A toy robot's forearm is split lengthwise, and this is the half nearer the body. Take x = 0 on the elbow axis with the hand toward -x, y across, and z from the seam toward the body.

At the seam the outer half measures ±11.6 at x -48.6, ±14.7 at -38, ±12.9 at -21 and ±8.4 at -8.4. It has a pilot for a 2.6 screw at x -30 and a 2.4 peg, 2.5 high, at x -16, both on y 0.

The two halves trap the hand. Its 8 mm stem lies on the x axis, between a flange at x -48.75 and an 11 mm head from x -45.25 to -41.75, whose teeth reach radius 6.25. The hand must turn freely here and withstand a 10 N tug.

The upper arm's rounded end has radius 7.4 about the elbow; a lug on it strikes this half when the arm is stretched. The body is 28 mm away. Left and right arms together need 200,000 a year.

Everything but the lug that this half meets lies on y = 0 or is symmetric about it. Kept symmetric itself, it fits both arms, so one mould makes all 200,000.

It is an ABS shell with 1.5 walls, parted at the seam, with a crowned cheek about 12 mm deep. At the wrist the end wall is thickened to about 3.1 and has half of an 8.2 bore. It sits in the 3.5 gap between the hand's flange and head, so the hand turns with a few tenths of play and a tug bears on a full wall.

One screw closes the forearm. Its head lies deep in a well, 1.5 from the seam, so an 8 mm screw still puts 6.5 mm of thread into the other half. A 2.5 hole takes the peg and stops the halves from twisting about the screw.

The elbow end stops at x -8.4, which clears the upper arm by 1 mm. It is closed by a wall, and that wall takes the lug.

The model, in CadQuery:

```python
"""Inner forearm. The same on both arms, since it is symmetric about its axis."""

import math
import cadquery as cq

WALL, THIN = 1.5, 1.5  # walls of the shells and of small pieces
DRAFT, CORE_DRAFT = 1.0, 0.6
CLEAR_D = 2.9
WELL_WALL = 1.3
FOREARM = [(-46, 14.2, 12), (-38, 14.7, 12.3), (-30, 14.4, 12.3), (-21, 12.9, 11.7), (-13, 10.4, 10.7), (-8.4, 8.4, 9.6)]
WRIST, WRIST_END = -48.6, (11.6, 9.8)
FOREARM_SCREW, FOREARM_PEG = (-30, 0), (-16, 0)
STEM_D = 8
STEM_L = 3.4
STEM_HEAD_D = 11
WRIST_PLAY = 0.2


def tan(degrees):
    return math.tan(math.radians(degrees))


def prism(x0, x1, y0, y1, z0, z1, draft=DRAFT):
    """The rectangle at z0, extruded to z1 and narrowing on its way."""
    inset = (z1 - z0) * tan(draft)
    return (
        cq.Workplane("XY", origin=((x0 + x1) / 2, (y0 + y1) / 2, z0))
        .rect(x1 - x0, y1 - y0)
        .workplane(offset=z1 - z0)
        .rect(x1 - x0 - 2 * inset, y1 - y0 - 2 * inset)
        .loft(ruled=True)
    )


def peg(at, d, z0, z1, draft=CORE_DRAFT):
    """A round of diameter d at z0 that narrows toward z1."""
    length = z1 - z0
    return cq.Workplane(obj=cq.Solid.makeCone(d / 2, d / 2 - length * tan(draft), length, cq.Vector(*at, z0), cq.Vector(0, 0, 1)))


def block(x0, x1, y0, y1, z0, z1):
    return cq.Workplane("XY", origin=(x0, y0, z0)).box(x1 - x0, y1 - y0, z1 - z0, centered=False)


def smooth(rows, count=12):
    """Rows at even steps on curves that pass through the given rows and never overshoot them."""
    steps = [math.hypot(b[0] - a[0], max(abs(v - u) for u, v in zip(a[1:4], b[1:4]))) for a, b in zip(rows, rows[1:])]
    rates = [[(v - u) / h for u, v in zip(a, b)] for a, b, h in zip(rows, rows[1:], steps)]
    slopes = [rates[0], *([2 * p * q / (p + q) if p * q > 0 else 0 for p, q in zip(a, b)] for a, b in zip(rates, rates[1:])), rates[-1]]
    out = []
    for i in range(count):
        s, k = i * sum(steps) / (count - 1), 0
        while k < len(steps) - 1 and s > steps[k]:
            s, k = s - steps[k], k + 1
        t, h = s / steps[k], steps[k]
        out.append([(1 + 2 * t) * (1 - t) ** 2 * a + t * (1 - t) ** 2 * h * p + t * t * (3 - 2 * t) * b + t * t * (t - 1) * h * q for a, b, p, q in zip(rows[k], rows[k + 1], slopes[k], slopes[k + 1])])
    return out


def well(at, floor, mouth, d, through=WALL + 1):
    """The hollow that takes a screw's head, and the hole for its shank."""
    profile = [(0, floor - through), (CLEAR_D / 2, floor - through), (CLEAR_D / 2, floor), (d / 2, floor), (d / 2 + (mouth - floor) * tan(CORE_DRAFT), mouth), (0, mouth)]
    return cq.Workplane("XZ", origin=(*at, 0)).polyline(profile).close().revolve(360, (0, 0), (0, 1))


def boss(at, top, root, d):
    return peg(at, d, top, root, -CORE_DRAFT)


def forearm_form(inset):
    """Half a forearm on z = 0: a band along the seam and a crowned cheek."""
    def section(x, half, thick):
        half, thick, band = half - inset, thick - inset, 0.66 * thick - inset * 0.4
        foot, crease = half + 0.27 * 2, half - 0.27 * band
        return (
            cq.Workplane("YZ", origin=(x, 0, 0))
            .moveTo(foot, -2)
            .lineTo(crease, band)
            .threePointArc((0, thick), (-crease, band))
            .lineTo(-foot, -2)
            .close()
            .val()
        )

    rows = [(FOREARM[0][0] - 4, *FOREARM[0][1:]), *FOREARM[1:-1], (FOREARM[-1][0] + 1, FOREARM[-1][1] - 0.4, FOREARM[-1][2] - 0.2)]
    body = cq.Workplane(obj=cq.Solid.makeLoft([section(*r) for r in smooth(rows, 7)]))
    nose = cq.Workplane(obj=cq.Solid.makeLoft([section(WRIST - 1, WRIST_END[0] - 1, WRIST_END[1] - 0.9), section(FOREARM[0][0] + 2.6, FOREARM[0][1] + 2.6, FOREARM[0][2] + 2.2)], True))
    ends = prism(WRIST + inset, FOREARM[-1][0] - inset, -30, 30, -1 if inset else 0, 20)
    return body.intersect(ends).cut(block(WRIST - 0.9, FOREARM[0][0] + 2.5, -20, 20, -1.5, 20).cut(nose))


def wrist_collar():
    return prism(WRIST + 0.5, WRIST + STEM_L - 0.35, -STEM_HEAD_D / 2 - 0.5, STEM_HEAD_D / 2 + 0.5, 0, 12, -CORE_DRAFT)


def wrist_bore():
    return cq.Workplane("YZ", origin=(WRIST - 1, 0, 0)).circle((STEM_D + WRIST_PLAY) / 2).extrude(STEM_L + 1)


hollow = (
    forearm_form(WALL)
    .cut(wrist_collar())
    .cut(boss(FOREARM_SCREW, 0, 15, 6.4 + 2 * WELL_WALL))
    .cut(boss(FOREARM_PEG, 0, 15, 5))
)

half = (
    forearm_form(0)
    .cut(hollow)
    .cut(wrist_bore())
    .cut(well(FOREARM_SCREW, THIN, 14, 6.4))
    .cut(peg(FOREARM_PEG, 2.5, 0, 8.5))
)

result = half
```
